Design the shaft that carries the drive of a pool cleaner from a gear inside the body out to the right front wheel. All positions are distances from the machine's middle.

- Gear: a tapered hexagon socket, 8.92 across flats at its mouth (56.7), 11.2 deep, narrowing by 0.6° a side.
- Bearings: two plastic bushes of 12 mm bore, from 57 to 69 and from 90.5 to 102.5. The outer one's flange faces outward.
- Wheel: an internal ring of 152 teeth, module 1, 20°, shift +0.3, with its axis 70 from the shaft's. Its teeth run from 109.2 out to the wheel's web at 128.4 and have 0.6° of draft.

The shaft goes in from outside; a cover then leaves it 10.8 mm of radius just beyond the outer bush. The wheel must keep it in. At stall it passes 1.6 N m. Wet, sandy, no grease; 20,000 a year.

The 70 mm centre distance asks for a 12-tooth pinion. I mould pinion, journals and hexagon as one piece in acetal, which runs wet in plastic bushes and saves every joint.

At stall the pinion sees 1.6 / 0.006 = 270 N, or 287 N along the tooth's line of pressure. That acts 15.4 mm outside the outer bush and bends the 11.8 mm journal with about 28 MPa. The pinion's draft matches the ring's, so the teeth bear along their whole length.

The hexagon is 9 mm across flats at its root and wedges tight over about the last 4 mm of its way in. A collar outside the outer bush stops the shaft inward. Outward, a nose on the pinion meets the wheel's web after 0.6 mm.

A solid shaft would sink and bend as it cools. Two core pins hollow it from the ends and leave about 2.4 mm under the pinion's roots.

The model, in CadQuery:

```python
"""Right drive shaft. z is the distance from the middle of the machine: hexagon, journal, a collar beyond the outer bush, pinion; the wheel shuts it in."""

import math
import cadquery as cq

FRONT_FACE = 132  # smooth face of a front wheel, from the middle
DRAFT_ANGLE = 0.6
DRAFT = math.tan(math.radians(DRAFT_ANGLE))
PRESSURE_ANGLE = 20
FINE = 1
PINION, SHIFT, THIN = 12, 0.3, 0.07  # teeth, profile shift, backlash a flank
DEDENDUM, ROOT_ROUND = 1.33, 0.6  # in modules: depth of a spur gear's roots, and height of their full radius
PINION_DEPTH, PINION_W, PINION_NOSE, PINION_CORE = 4.2, 19.5, 1.2, 5.2  # the pinion fills the ring's depth, and bears the stalled drive
BODY_HALF = 101.5
BUSH_FLANGE = 1
SMALL_BUSH = 12
RUN = 0.2
HOUSING_Y = 58
HEX_AF, HEX_L = 9, 11  # a tapered hexagon keys the shaft to the gear inside the body


def polar(r, angle):
    return r * math.cos(math.radians(angle)), r * math.sin(math.radians(angle))


def peg(z0, z1, d, slope=DRAFT):
    """A round pin, d across at its start, that draws in by slope."""
    length = abs(z1 - z0)
    return cq.Solid.makeCone(d / 2, d / 2 - slope * length, length, cq.Vector(0, 0, z0), cq.Vector(0, 0, z1 - z0))


def flank(module, teeth, shift, thin, r):
    """Half the angle that an involute tooth spans at radius r."""
    alpha, pitch = math.radians(PRESSURE_ANGLE), module * teeth / 2
    beta = math.acos(min(pitch * math.cos(alpha) / r, 1))
    return math.degrees((math.pi / 2 + 2 * shift * math.tan(alpha)) / teeth - thin / pitch + math.tan(alpha) - alpha - math.tan(beta) + beta)


def gear(module, teeth, shift=0.0, z=0.0, lean=0.0):
    """A spur gear's outline, with full-radius roots and a tooth on +x; lean is what draft has taken off all round."""
    pitch, thin = module * teeth / 2, THIN + lean
    root, tip = pitch - (DEDENDUM - shift) * module - lean, pitch + (1 + shift) * module - lean
    foot = max(pitch * math.cos(math.radians(PRESSURE_ANGLE)), root + ROOT_ROUND * module)
    middle, step = (foot + tip) / 2, 360 / teeth

    def at(r, side, k):
        return polar(r, k * step + side * flank(module, teeth, shift, thin, r))

    profile = cq.Workplane("XY", origin=(0, 0, z)).moveTo(*at(foot, -1, 0))
    for k in range(teeth):
        profile = (
            profile.threePointArc(at(middle, -1, k), at(tip, -1, k))
            .lineTo(*at(tip, 1, k))
            .threePointArc(at(middle, 1, k), at(foot, 1, k))
            .threePointArc(at(root, 0, k + 0.5), at(foot, -1, (k + 1) % teeth))
        )
    return profile.close().val()


def wheel_pinion(z0, z1):
    """A pinion from z0 to its thrust nose at z1; its draft matches the ring's, so that the teeth bear along their whole length."""
    end = z1 - PINION_NOSE
    teeth = cq.Solid.makeLoft([gear(FINE, PINION, SHIFT, z, lean=DRAFT * (z - z0)) for z in (z0, end)], True)
    return cq.Workplane(obj=teeth).union(cq.Workplane(obj=peg(end, z1, FINE * (PINION - 3), 0.1)))


PINION_END = FRONT_FACE - PINION_DEPTH
PINION_FROM = PINION_END - PINION_W
HEX_FROM = HOUSING_Y - BUSH_FLANGE - 0.3 - HEX_L
COLLAR_L = 2.2

r, collar, shank = (SMALL_BUSH - RUN) / 2, BODY_HALF + BUSH_FLANGE + 0.2, HEX_FROM + HEX_L + 0.2
middle = (HEX_FROM + PINION_END) / 2

hexagon = (
    cq.Workplane(cq.Plane(origin=(0, 0, shank), xDir=(1, 0, 0), normal=(0, 0, -1)))
    .polygon(6, HEX_AF / math.cos(math.radians(30)))
    .extrude(shank - HEX_FROM, taper=DRAFT_ANGLE)
    .intersect(cq.Workplane(obj=peg(HEX_FROM, shank, HEX_AF - 1, -0.7)))
)
journal = (
    cq.Workplane("XZ")
    .polyline([(0, shank), (r - 0.5, shank), (r, shank + 0.8), (r, collar), (r + 3, collar + 0.1), (r + 3, collar + COLLAR_L),
               (r + 0.4, collar + COLLAR_L + 0.1), (r + 0.4, PINION_FROM - 1.2), (r + 1.5, PINION_FROM - 1), (r + 1.5, PINION_FROM),
               (0, PINION_FROM)])
    .close()
    .revolve(360, (0, 0, 0), (0, 1, 0))
)

result = (
    hexagon.union(journal)
    .union(wheel_pinion(PINION_FROM, PINION_END))
    .cut(cq.Workplane(obj=peg(HEX_FROM, middle - 1.2, 5.4)))
    .cut(cq.Workplane(obj=peg(PINION_END, middle + 1.2, PINION_CORE)))
)
```
